In the head of a sample changer, a sprung plate slides up and down on two shoulder screws. Each screw runs in one of these. Take the floor of the spring's pocket as zero, with up positive.

- Aluminium block: the pocket is 11.5 mm across and opens downward, 17 mm deep. Above its floor the block is 3 mm thick, with a reamed 6.5 mm hole.
- Screw: ground stainless shoulder, 3.98 mm across, with a 7 mm head that comes to rest on the block's top.
- A spring of 9.2 mm inside diameter stands in the pocket.
- Stroke 28 mm, 60,000 times in its life, without oil.
- The plate is loaded off centre, so it must not tilt and jam.
- Nothing may stand out below the block.
- 200 a year.

Against jamming, length matters most, and the block offers only 3 mm. So the bush runs on down inside the spring, to 16.5 mm below the pocket's floor. That makes 19.5 mm of guide on a 4 mm screw, nearly five diameters, and still ends 0.5 mm inside the block.

Its body is 8 mm across, which leaves the spring 0.6 mm all round. The upper end, 6.53 mm in a 6.5 mm hole, is pressed in from below until the shoulder meets the floor, so its depth needs no gauge. It ends flush with the block's top, where the screw's head lands.

The bore is 4.1 mm, 0.12 over the screw. Free-cutting brass runs dry on ground stainless without seizing, which aluminium would not. Seat and bore are turned in one chucking, so the screw stands true to the hole.

The part in CadQuery (millimetres):

```python
"""Guide bush. About its shoulder, which is pressed up against the floor of the spring's pocket; it runs on down inside the spring."""

import cadquery as cq

HEAD_Z = (214, 230)
STRIPPER_Z = 178.5
STRIPPER_T = 4.5
GLAND_Z = STRIPPER_Z + STRIPPER_T
GLAND_T = 1
SPRING_Z = GLAND_Z + GLAND_T
GUIDE_D = 4
GUIDE_L = 50
HEAD_TOP = SPRING_Z + GUIDE_L
SPRING_SEAT = 17
GUIDE_BUSH_D, GUIDE_BUSH_BODY, GUIDE_BUSH_Z = 6.5, 8, HEAD_Z[0] + SPRING_SEAT
BUSH_PRESS = 0.03
GUIDE_BORE = GUIDE_D + 0.1


def turned(corners):
    """Half a section revolved about z, from (diameter, z)."""
    return (
        cq.Workplane("XZ")
        .polyline([(d / 2, z) for d, z in corners])
        .close()
        .revolve(360, (0, 0), (0, 1))
    )


high, low, seat_d, edge = HEAD_TOP - GUIDE_BUSH_Z, 0.5 - SPRING_SEAT, GUIDE_BUSH_D + BUSH_PRESS, 0.3
bush = turned([(GUIDE_BORE, low), (GUIDE_BUSH_BODY, low), (GUIDE_BUSH_BODY, 0), (seat_d, 0), (seat_d, high - edge), (seat_d - 2 * edge, high),
               (GUIDE_BORE + 2 * edge, high), (GUIDE_BORE, high - edge)])

result = bush
```
